A track wheel turns on this fixed axle between two upright plates whose facing sides are 73 mm apart, and a bump can load it with 1,770 N at mid-width. Counting from the wheel's middle plane, two 6204 bearings (20 mm bore, 14 mm wide each) fill 14 mm to either side, a 20 mm bore sleeve runs from there to 36 mm on the outer side, and on the inner side a chosen shim of 0.5 to 1.5 mm takes up the fork's spare width against a 4 mm plate with an open slot 14.5 mm wide. An M8 bolt enters each end, the inner one through a washer that bridges the slot; the wheel works in mud and water, and 6,000 axles are needed a year.

This is a round piece with close seats, so it is turned from C45 bar and zinc-plated. On the inner side a 25 mm shoulder locates the bearings. Their journal is 19.98 mm, so the inner rings slide on and are clamped by the sleeve. The axle ends 0.3 mm short of the sleeve, which makes sure the bolt presses the plate on the sleeve and not on the axle.

A 14 mm spigot, 4 mm long, slides into the plate's slot and carries the wheel there. With any shim of the set it stays at least 0.5 mm below the plate's far face, so the washer clamps the plate.

Half the load, 885 N, acts 31.5 mm from each support. That is 28 N m, or 36 MPa in the journal. Both ends are tapped M8, 20 mm deep.

CAD program (build123d, mm):

```python
"""Axle."""

import math
from build123d import *

TRACK_Y = 390
BEARING_BORE = 20
BEARING_W = 14
JOURNAL_D = BEARING_BORE - 0.02
AXLE_D = 25
AXLE_BOLT = 8
AXLE_CORE = 6.8
AXLE_MOUTH = 8.8
AXLE_TAP = 20
AXLE_DRILL = 26
SLEEVE_PLAY = 0.1
SPIGOT_D = 14
SPIGOT_L = 4
BEAM_T = 4
BEAM_Y = 430
WHEEL_SET_L = 2 * (BEAM_Y - BEAM_T - TRACK_Y)  # from the axle's shoulder to the end of its sleeve


def outline(points, radii=0, plane=Plane.XY):
    """A polygon with rounded corners: one radius for all, or one for each."""
    radii = radii if isinstance(radii, (tuple, list)) else [radii] * len(points)
    turning = sum(a[0] * b[1] - a[1] * b[0] for a, b in zip(points, [*points[1:], points[0]]))
    with BuildSketch(plane) as sketch:
        Polygon(*(points if turning > 0 else points[::-1]), align=None)
        for point, radius in zip(points, radii):
            if radius:
                fillet(sketch.vertices().sort_by_distance((*point, 0))[0], radius)
    return sketch.sketch


def half_section(points, radii=0):
    """Radius and height of a round piece, to revolve about z."""
    return outline(points, radii, Plane.XZ)


AXLE_SHOULDER = -WHEEL_SET_L / 2
AXLE_ENDS = (AXLE_SHOULDER - SPIGOT_L, WHEEL_SET_L / 2 - 0.3)  # the sleeve stands proud, so that the bolt clamps the bearings
AXLE_SPIGOT = ((SPIGOT_D / 2 - 0.5, AXLE_ENDS[0]), (SPIGOT_D / 2, AXLE_ENDS[0] + 0.5), (SPIGOT_D / 2, AXLE_SHOULDER), (AXLE_D / 2 - 1, AXLE_SHOULDER), (AXLE_D / 2, AXLE_SHOULDER + 1))
AXLE_PROFILE = ((AXLE_D / 2, -BEARING_W), (JOURNAL_D / 2, -BEARING_W), (JOURNAL_D / 2, BEARING_W),
                ((BEARING_BORE - SLEEVE_PLAY) / 2, BEARING_W + 1), ((BEARING_BORE - SLEEVE_PLAY) / 2, AXLE_ENDS[1] - 1), (BEARING_BORE / 2 - 1, AXLE_ENDS[1]))

mouth, major, core = AXLE_MOUTH / 2, AXLE_BOLT / 2, AXLE_CORE / 2
tapped = [(mouth, 0), (major, mouth - major), (major, AXLE_TAP), (core, AXLE_TAP), (core, AXLE_DRILL - core * math.tan(math.radians(20))), (0, AXLE_DRILL)]
with BuildPart() as axle:
    revolve(half_section([*AXLE_SPIGOT, *AXLE_PROFILE, *[(r, AXLE_ENDS[1] - depth) for r, depth in tapped], *[(r, AXLE_ENDS[0] + depth) for r, depth in tapped[::-1]]]), Axis.Z)

result = axle.part
```
